A concrete mixer's drum is turned by a ring gear round its waist. The pinion's axis is radial and crosses the drum's axis; heights are measured from that crossing.

The pinion has 12 teeth, module 5, 20° pressure angle and a profile shift of 0.3. Its tip radius is 36.5 mm and its root radius 25.25 mm. It lies below the ring, from 319 to 341 mm out from the drum's axis. We need a reduction of 11:1.

The ring's back carries the drum's flanges at 52 mm height. Six M8 screws on 337 mm radius come down through them and reach 13 mm into the ring. A skirt hangs round the outside at 351.5 mm radius. Inside the ring, the drum's wall reaches 313 mm radius, and its bend into the flange ends at 316.4 mm.

The tooth load is about 410 N at 25 rpm. The supporting frame sags and grit gets in, so the mesh must tolerate poor alignment. 3,000 a year.

Eleven times 12 gives 132 teeth, on the underside of a flat ring. Teeth this coarse can be sand cast in iron and used as they are, since the gear turns slowly and the stress is low: 410/(22 × 5 × 0.3) = 12 MPa with a form factor of 0.3.

Cast teeth run out and the frame sags, so I leave 2 mm of backlash and 2.5 mm under the pinion's tips. The teeth still overlap by 9 mm. Because the pinion is radial, the ring's flanks lean more toward the rim, and they are crowned so that a tilted pinion does not bear on a tooth's end.

The ring runs from 317 to 345 mm radius, a little wider than the pinion and inside the skirt. Behind the tooth roots it is 13 mm thick. The screw holes are drilled 17 mm deep, which works because 132/6 = 22: every hole falls on a tooth, not a gap.

The part in CadQuery (millimetres):

```python
"""Ring gear."""

from math import acos, cos, radians, tan
import cadquery as cq

waist_pcr = 337
waist_screws = 6
module, ring_teeth, pinion_teeth, pressure_angle, shift = 5, 132, 12, 20, 0.3
ring_in, ring_out, ring_back = 317, 345, 13
backlash, root_gap, crowning = 2, 2.5, 0.2  # room for the casting's run-out and the supporting frame's sag
pinion_base, pinion_tip = module * pinion_teeth / 2 * cos(radians(pressure_angle)), module * (pinion_teeth / 2 + 1 + shift)
tooth_half = (3.1416 / 2 + 2 * shift * tan(radians(pressure_angle))) / pinion_teeth + tan(radians(pressure_angle)) - radians(pressure_angle)
ring_tip, ring_root = pinion_tip - 1.8 * module, pinion_tip + root_gap
ring_top = ring_root + ring_back
pinion_y = 319
pinion_w = 22


def turned(section):
    """A half section (radius, height), as its corners, revolved about z."""
    return cq.Workplane("XZ").polyline(section).close().revolve(360, (0, 0, 0), (0, 1, 0))


def ring_gap(r):
    """A tooth gap at radius r: the rack that rolls with the pinion there, so the flanks lean more toward the rim. They are crowned."""
    roll = r * pinion_teeth / ring_teeth
    angle = acos(pinion_base / roll)
    play = backlash / 2 + crowning * ((r - pinion_y) / (pinion_w / 2) - 1) ** 2
    mouth, root = [roll * (tooth_half - tan(angle) + angle) + (roll - z) * tan(angle) + play for z in (ring_tip - 0.5, ring_root)]
    corners = [(mouth, ring_tip - 0.5), (root, ring_root), (-root, ring_root), (-mouth, ring_tip - 0.5)]
    face = cq.Face.makeFromWires(cq.Wire.makePolygon([cq.Vector(r, y, z) for y, z in corners], close=True))
    return face.fillet2D(1.5, [v for v in face.Vertices() if v.Z > ring_root - 0.01]).outerWire()


def ring_casting():
    """A face gear, teeth down; the pinion's axis crosses at z = 0."""
    gap = cq.Solid.makeLoft([ring_gap(r) for r in (ring_in - 0.5, ring_in + 8, ring_out - 10, ring_out + 0.5)])
    gaps = (
        cq.Workplane("XY")
        .polarArray(0, 180 / ring_teeth, 360, ring_teeth)
        .eachpoint(lambda loc: gap.moved(loc))
    )
    ring = turned([(ring_in + 0.8, ring_tip), (ring_out - 5, ring_tip), (ring_out - 0.8, ring_tip + 2), (ring_out, ring_top), (ring_in, ring_top)])
    return ring.cut(gaps)


ring_tap, ring_drill = 15, 17


def tapped_hole(d, pitch, thread, drilled):
    """A blind tapped hole down from z = 0, with the drill's point."""
    core = round(d - pitch + 0.01, 1) / 2
    return turned([(0, 0), (0, -drilled - 0.6 * core), (core, -drilled), (core, -thread), (d / 2, -thread), (d / 2, 0)])


hole = tapped_hole(8, 1.25, ring_tap, ring_drill).translate((0, 0, ring_top)).val()
holes = (
    cq.Workplane("XY")
    .polarArray(waist_pcr, 0, 360, waist_screws)
    .eachpoint(lambda loc: hole.moved(loc))
)

result = ring_casting().cut(holes)
```
